- Job: carries boards leaving a jointer's cutter. Datum: table surface above the cutter's axis; x outward, y to the rear.
- Knives: 33 mm circle radius, axis 33 mm down, front end at y -80.
- The cutter's bearing blocks stand outside the knives, from 81 to 97 mm to the front and to the rear. They reach out to x 25, and their tops are 13 mm down at the front and 9 mm at the rear.
- Travel: from level with the knives, 3 mm up the way and 12 mm down it.
- Slides on a 30 degree way that falls outward through x 198, 121 mm down. The way's 60 degree dovetail is 12 mm high, its foot from y -73 to 62. A 5 mm gib goes at the rear, pressed by M6, M8 and M6 screws 62 mm apart; the M8 is the hand lock.
- Height is set within 0.1 mm and must not shift when locked.
- The adjusting screw's block, 56 x 20 mm, hangs by two M8 screws 36 mm apart from a seat parallel to the way, 92 mm off it, at x 240.
- Rabbeted boards hang up to 12.7 mm below the surface in front of the knives.
- 200 N at the outer end, at least 500 mm out.
- 1,500 a year.

Staying flat and damping vibration call for cast iron, sand cast top down, then milled and ground. The top is 6 mm thick and stiffened by skirts, which keeps it light. It runs from x 20 to 584 and is 184 mm wide.

The lip near the knives is cut parallel to the way. It therefore clears the cutting circle by at least 2.8 mm wherever the table is set.

The lock pushes the gib one way and the rear of the dovetail groove the other, which would spread the table's sides. The rear lip is 11 mm thick at its root, and a rib that reaches 56 mm below the surface crosses the table above the lock to tie the sides together.

In front of the knives, a strip 13 mm wide is milled 14 mm low, so the uncut part of a rabbeted board passes with 1.3 mm to spare below it. Sideways it has 1 mm, as the step stands at y -79. A 12 mm strip would put the step at y -80, flush with the knives' front end, and the board's shoulder could catch on it. A cast pad under the top carries the seat for the screw's block.

CAD program (FreeCAD, mm):

```python
"""Outfeed table. The origin is on its surface, above the cutter's axis; z points up and x from the table toward the cutter, so the table lies at negative x."""

import FreeCAD as App
import Part
from FreeCAD import Vector
from math import radians, tan

DRAFT = 1
STOCK = 2
FILLET = 3
KNIFE_FRONT = -80
TABLE_Z = 826
SLOPE = 30
WAY_X = 198
WAY_Z = 705
DOVE_FRONT = -73
DOVE_REAR = 68
ROOF = 13
FLANK = tan(radians(30))  # 60 degree dovetails
GIB_S = 72
GIB_N = 6.5
GIB_PITCH = 62
DECK_S = 117
RIB_X = (63.5, 66)
RIB_Y = 57
RIB_N = 15
TABLE_STRIP = 86.5
TABLE_STRIP_N = 20
STRIP_R = 10
TABLE_X, TABLE_Y, LIP_X, BAND, SLAB, SKIRT_Y, SKIRT_WALL, CHEEK_Y = 584, 92, 20, 13, 6, 90, 6, 71
END_DEPTH, HEEL_S, HEEL_N, CHEEK_S, RABBET = 29, -4, 57, 182, 14
RABBET_Y = KNIFE_FRONT + 1  # the step stands clear of a rabbeted board's shoulder
TIE_X, TIE_DEPTH = (131, 133.5), 56  # a deep rib over the lock ties the cheeks together
SCREEN_S, SCREEN_Y = 198, 82  # outside the knives the cheeks run on to the bearing blocks
POST_W = 56
POST_T = 20
POST_PITCH = 36
PAD_N = 92
THRUST_S = -5
PITCH = {6: 1, 8: 1.25}


def on_way(s=0, y=0, n=0, tilt=0):
    """A place on the outfeed way, tilted about its x axis."""
    way = App.Placement(Vector(-WAY_X, 0, WAY_Z - TABLE_Z), App.Rotation(Vector(0, 1, 0), -SLOPE))
    return way * App.Placement(Vector(s, y, n), App.Rotation(Vector(1, 0, 0), tilt))


def way_xz(s, n):
    p = on_way(s, 0, n).Base
    return p.x, p.z


def both(v):
    return -v, v


def block(x, y, z):
    return Part.makeBox(x[1] - x[0], y[1] - y[0], z[1] - z[0], Vector(x[0], y[0], z[0]))


def rounded(width, height, r, center=Vector(0, 0, 0)):
    """A horizontal rectangle with rounded corners."""
    a, b = width / 2 - r, height / 2 - r
    arcs = [
        Part.makeCircle(r, center + Vector(x, y, 0), Vector(0, 0, 1), 90 * i, 90 * i + 90)
        for i, (x, y) in enumerate([(a, b), (-a, b), (-a, -b), (a, -b)])
    ]
    edges = []
    for arc, following in zip(arcs, arcs[1:] + arcs[:1]):
        edges += [arc, Part.makeLine(arc.Vertexes[-1].Point, following.Vertexes[0].Point)]
    return Part.Wire(edges)


def pad(x, y, z0, z1, r=5):
    """A rounded block that narrows from z0 to z1."""
    width, height = abs(x[1] - x[0]), abs(y[1] - y[0])
    inset = abs(z1 - z0) * tan(radians(DRAFT))
    wide = rounded(width, height, r, Vector(sum(x) / 2, sum(y) / 2, z0))
    narrow = rounded(width - 2 * inset, height - 2 * inset, r - inset, Vector(sum(x) / 2, sum(y) / 2, z1))
    return Part.makeLoft([wide, narrow], True, True)


def pocket(x, y, z0, z1, r=5):
    """A cast hollow, filleted at its floor z1."""
    hollow = pad(x, y, z0, z1, r + FILLET)
    floor = max(hollow.Faces, key=lambda face: face.CenterOfMass.z)
    return hollow.makeFillet(FILLET, floor.Edges)


def along_way(section, s0, s1):
    """A section of (y, n) that runs up the way from s0 to s1."""
    points = [on_way(s0, y, n).Base for y, n in section]
    return Part.Face(Part.makePolygon(points + points[:1])).extrude(on_way(s1).Base - on_way(s0).Base)


def tapped(place, d, depth):
    """A tapped hole along the place's -z. Under the thread the core hole runs on for two pitches."""
    core, end = d - PITCH[d], depth + 2 * PITCH[d]
    profile = [(0, 0.4), (d / 2, 0.4), (d / 2, -depth), (core / 2, -depth), (core / 2, -end), (0, -end - 0.3 * core)]
    points = [Vector(x, 0, z) for x, z in profile]
    hole = Part.Face(Part.makePolygon(points + points[:1])).revolve(Vector(0, 0, 0), Vector(0, 0, 1), 360)
    hole.Placement = place
    return hole


GIB_SEATS = [on_way(GIB_S + s, TABLE_STRIP, GIB_N, -90) for s in (-GIB_PITCH, 0, GIB_PITCH)]
PAD_BOLTS = [on_way(THRUST_S + POST_T / 2, y, PAD_N, 180) for y in both(POST_PITCH / 2)]
OUTFEED_HOLES = [(place, d, 20) for place, d in zip(GIB_SEATS, (6, 8, 6))] + [(place, 8, 15) for place in PAD_BOLTS]

heel, knee, low = way_xz(HEEL_S, HEEL_N), way_xz(SCREEN_S - 6, -STOCK), -130
inner = TABLE_X - 4 - SKIRT_WALL

# the casting
side_view = [(-TABLE_X, 0), (-TABLE_X, -END_DEPTH), heel, way_xz(HEEL_S, -STOCK), knee, (knee[0] + 1, 0)]
side_points = [Vector(x, -100, z) for x, z in side_view]
top = pad((3 - TABLE_X, -LIP_X), both(SKIRT_Y), -BAND, low, 6)
top = top.common(Part.Face(Part.makePolygon(side_points + side_points[:1])).extrude(Vector(0, 200, 0)))
top = top.fuse(pad((-TABLE_X, -LIP_X), both(TABLE_Y), STOCK, -BAND, 4))
for x0, x1 in ((LIP_X + 5, RIB_X[0]), (RIB_X[1], TIE_X[0]), (TIE_X[1], inner - 20)):  # the ribs stand between these
    top = top.cut(pocket((-x1, -x0), both(CHEEK_Y), low, -SLAB))
top = top.cut(pocket((-TIE_X[1] - 30, 30 - TIE_X[0]), both(CHEEK_Y), low, -TIE_DEPTH))
top = top.cut(along_way([(-RIB_Y - 1, -10), (RIB_Y + 1, -10), (RIB_Y - 2, RIB_N), (2 - RIB_Y, RIB_N)], DECK_S, CHEEK_S))
top = top.cut(pocket((-inner - 1, heel[0] - 2), both(SKIRT_Y - SKIRT_WALL + 1), low, -SLAB))

# a rib under the rabbet, and the pad for the thrust block
top = top.fuse(pad((-inner - 4, heel[0] + 5), (-SKIRT_Y + 3, RABBET_Y + SLAB), -SLAB + 1, -RABBET - SLAB, 3))
x = way_xz(THRUST_S + POST_T / 2, PAD_N)[0]
top = top.fuse(
    pad((x - 15, x + 15), both(POST_W / 2 + 3), -SLAB, -70)
    .cut(along_way([(-50, 0), (50, 0), (50, PAD_N - STOCK), (-50, PAD_N - STOCK)], -60, 60))
)
top = top.removeSplitter()

# the machining
top = top.cut(block(both(600), both(200), (0, 5)))
y = TABLE_Y + 2
top = top.cut(along_way([(-y, -5), (y, -5), (y, TABLE_STRIP_N), (TABLE_STRIP, TABLE_STRIP_N), (TABLE_STRIP, 0), (DOVE_REAR, 0), (DOVE_REAR + ROOF * FLANK, ROOF),
                         (DOVE_FRONT - ROOF * FLANK, ROOF), (DOVE_FRONT, 0), (-y, 0)], -20, 240))
top = top.cut(along_way([(-y, -5), (y, -5), (y, ROOF), (-y, ROOF)], SCREEN_S, 240))
knife_room = Part.Face(rounded(40, 2 * SCREEN_Y, STRIP_R)).extrude(Vector(0, 0, -20))  # room for the knives
knife_room.Placement = on_way(CHEEK_S + 20, 0, ROOF)
top = top.cut(knife_room)
top = top.cut(block((-600, 0), (-100, RABBET_Y), (-RABBET, 0)))
top = top.cut(along_way([(-50, 50), (50, 50), (50, PAD_N), (-50, PAD_N)], -30, 40))
for place, d, depth in OUTFEED_HOLES:
    top = top.cut(tapped(place, d, depth))

result = top.removeSplitter()
Part.show(result)
```
